Background: a conductor carries 361 A through a porcelain bushing in a transformer's cover, and also holds the bushing together. Heights are from the cover's top.

Requirements:
- Passes porcelain bores of 18 mm and a cap bore of 17 mm. A washer, 17 mm inside and 28 mm outside, lies on the cap with its top at 74.5.
- Below, it screws into a copper block tapped M16, between -35 and -50. Under that come a 5 mm busbar, two disc springs and an M16 nut, down to -74.
- The porcelain may be 4 mm long or short.
- On top, a cable lug with a 13 mm hole is clamped by an M12 nut.
- Screwed in from above with 16 N m, then held from above while the lower nut is tightened with 50 N m.
- Oil below, weather above.
- 4,000 a year.

An M12 stud has only 84 mm² in its thread, too little for 361 A. So the stud merely clamps, and the lug rests on a wide collar that carries the current.

The stem is copper, since brass conducts only about a quarter as well. It is cold-headed in one piece with rolled threads: a brazed collar would soften the copper, which must bear the lower nut's 50 / (0.2 × 0.016) = 15.6 kN, or 99 MPa in the M16 thread. Tin protects the contacts.

The shank is 16 mm, or 1.8 A/mm². The collar is a hexagon, 22 mm across flats and 10.5 mm high, so a spanner can turn and hold it. Its top gives the lug about 240 mm². The roots have 0.5 mm radii, which just clear the 17 mm washer and the 13 mm lug hole.

The M16 thread is 54 mm long, from -80 to -26, so block and nut stay on it when the porcelain is 4 mm off either way. The stud rises 38 mm above the collar.

CAD program (CadQuery, mm):

```python
"""LV stem. One piece of half-hard copper, which is never heated. It is screwed into its block by the hexagon collar, and so clamps the bushing."""

import math
import cadquery as cq

SMALL_WASHER = (17, 28, 2.5)  # ISO 7092 M16
STEM = 12  # stud M12
STEM_CHAMFER = 1.2
LV_CAP_TOP = 72
LV_STEM_TOP = 123
LV_STEM_L = 203  # its foot takes porcelain that is 4 long or short
LV_SHANK = 16
LV_COLLAR_FLATS, LV_COLLAR_Z, LV_COLLAR_TOP = 22, LV_CAP_TOP + SMALL_WASHER[2], 85  # the cable's lug lies on 240 mm2 of it, and the stud only clamps; it is one with the stem
LV_COLLAR_R = 0.5  # at its roots
LV_STEM_Z = LV_STEM_TOP - LV_STEM_L


def disc(d, z0, z1):
    """A cylinder on the z axis."""
    return cq.Workplane("XY", origin=(0, 0, z0)).circle(d / 2).extrude(z1 - z0)


def hexagon_flank(flats, z0, z1):
    """The profile over a hexagon's corners, which are chamfered at each free end."""
    corner = flats / math.sqrt(3) + 0.01
    drop = 0.062 * flats
    return [(flats / 2 - 0.05, z0), (corner, z0 + drop), (corner, z1 - drop), (flats / 2 - 0.05, z1)]


def hexagon(flats, z0, z1):
    envelope = (
        cq.Workplane("XZ")
        .polyline([(0, z0), *hexagon_flank(flats, z0, z1), (0, z1)])
        .close()
        .revolve(360, (0, 0), (0, 1))
    )
    return (
        cq.Workplane("XY", origin=(0, 0, z0))
        .polygon(6, 2 * flats / math.sqrt(3))
        .extrude(z1 - z0)
        .intersect(envelope)
    )


shank = disc(LV_SHANK, LV_STEM_Z, LV_COLLAR_Z).faces("<Z").edges().chamfer(STEM_CHAMFER)
stud = disc(STEM, LV_COLLAR_TOP, LV_STEM_TOP).faces(">Z").edges().chamfer(STEM_CHAMFER)

# the collar's roots are the only edges that lie wholly in this box
reach = LV_SHANK / 2 + 1
roots = cq.selectors.BoxSelector(
    (-reach, -reach, LV_COLLAR_Z - 1), (reach, reach, LV_COLLAR_TOP + 1), boundingbox=True
)

result = (
    shank
    .union(hexagon(LV_COLLAR_FLATS, LV_COLLAR_Z, LV_COLLAR_TOP))
    .union(stud)
    .edges(roots)
    .fillet(LV_COLLAR_R)
)
```
